Sacks of up to 50 kg, 400 × 600 mm, land on a short conveyor and ride up it at 15°. Design what the belt slides on.

- Belt: 500 wide, 3 thick, running over two drums of 113 diameter, 520 long, whose axes are 900 apart. The lower drum can be moved 25 mm toward the other to slacken the belt.
- The sliding face is level with the tops of the drums.
- On both sides stand steel cheeks, 7.94 thick, with 544 between them. The part is fixed to these for good and keeps them apart.
- The belt returns 113 below the sliding face.
- No edge or screw head may touch the belt.
- Dusty, indoors; 60 a year.

The belt wants a smooth, wide face, and the cheeks want something to hold them square. A shallow channel gives both. It is laser-cut from 2.66 mm S235 and folded down along both sides.

Across the folds it measures 544 mm, so it fits between the cheeks and is welded to them by its 45 mm flanges. The flat between the bends is about 531 wide, so the 500 mm belt never rides on a radius. The flanges also stiffen the sheet, and they end well above the returning belt.

It is 770 long, ending 65 from each drum's axis. With the lower drum moved in by 25, the sheet's edge still clears the drum by about 10, and the flanges pass beside its ends with about 9 to spare.

Taken as a strip held only at its edges, the bare sheet sees 59 MPa under a resting 50 kg sack and sags about 6.5 mm. There are no holes in the sliding face.

Sacks land here, though, and on the same sum the bare sheet reaches its yield of 235 MPa at four times the sack's weight. A fall of 100 mm, stopped within 30, already makes 4.3 times on average. By itself the sheet is fit for sacks that slide on, not for sacks that drop. So three flat bars of S235, 40 × 6, stand on edge across its underside, 270 apart and welded by their ends to the flanges. Each alone carries almost nine times the sack's weight, and sags 0.2 mm under a resting sack. At nine times the weight, spread over the sack, the sheet on its bars sees about 140 MPa at most. With the bars only 190 apart, 195 of sheet would stand out beyond the outer ones, and as a bare overhang it would yield at that load. The bars' upper corners are cut off by 5 to clear the bends, and their lower edges stay 2 short of the flanges' edges.

Left square, the sheet's two cut ends are level with the belt, which rubs on them, and no edge may touch the belt. So the upper edge of both ends is rounded to a radius of 2 mm and polished, over the full width, while the sheet is still flat.

The model, in build123d:

```python
"""Infeed bed, drawn upside down: the belt slides on z = 0, and z points down, the way the flanges go. x runs along the belt, and y = 0 is the face of one cheek."""

from build123d import *

SHEET = 2.66
RAIL_X = 250
LONG_BEAM = (60, 120, 6)
INFEED_L = 900
INFEED_CHEEK_T = 7.94
INFEED_BED = 45
INFEED_BED_GAP = 65
END_ROUND = 2  # on the upper edge of both cut ends, polished
BED_BAR, BED_BAR_STEP, BED_BAR_SNIP = (40, 6), 270, 5  # flat bars on edge under the sheet; their upper corners are cut to clear the bends
INFEED_OUT = RAIL_X + LONG_BEAM[0] / 2
INFEED_IN = INFEED_OUT - INFEED_CHEEK_T


def block(x0, x1, y0, y1, z0, z1):
    return Solid.make_box(x1 - x0, y1 - y0, z1 - z0, Plane((x0, y0, z0)))


def drum(d, z0, z1):
    return Solid.make_cylinder(d / 2, z1 - z0, Plane((0, 0, z0)))


def flange(length, t, height):
    """A bend of radius 1.5 t and the flange beyond it, rising along z from a sheet's edge; its outer face is y = 0."""
    r = 2.5 * t
    bend = (Pos(0, r, r) * Rot(0, 90, 0) * (drum(2 * r, -length / 2, length / 2) - drum(3 * t, -length, length))) & block(-length, length, 0, r, 0, r)
    return bend.solid().fuse(block(-length / 2, length / 2, 0, t, r, height))


length, width = INFEED_L - 2 * INFEED_BED_GAP, 2 * INFEED_IN
with BuildPart() as bed_:
    add(block(-length / 2, length / 2, 2.5 * SHEET, width - 2.5 * SHEET, 0, SHEET))
    add([flange(length, SHEET, INFEED_BED), Pos(0, width) * Rot(0, 0, 180) * flange(length, SHEET, INFEED_BED)])
    fillet(edges().filter_by(Axis.Y).group_by(Axis.Z)[0], END_ROUND)  # made on the flat sheet, so it runs on down the flanges
    bar = block(-BED_BAR[1] / 2, BED_BAR[1] / 2, SHEET, width - SHEET, SHEET, SHEET + BED_BAR[0])
    bar = bar.chamfer(BED_BAR_SNIP, None, bar.edges().filter_by(Axis.X).group_by(Axis.Z)[0])
    add([Pos(x, 0) * bar for x in (-BED_BAR_STEP, 0, BED_BAR_STEP)])  # welded by their ends to the flanges

result = bed_.part
```
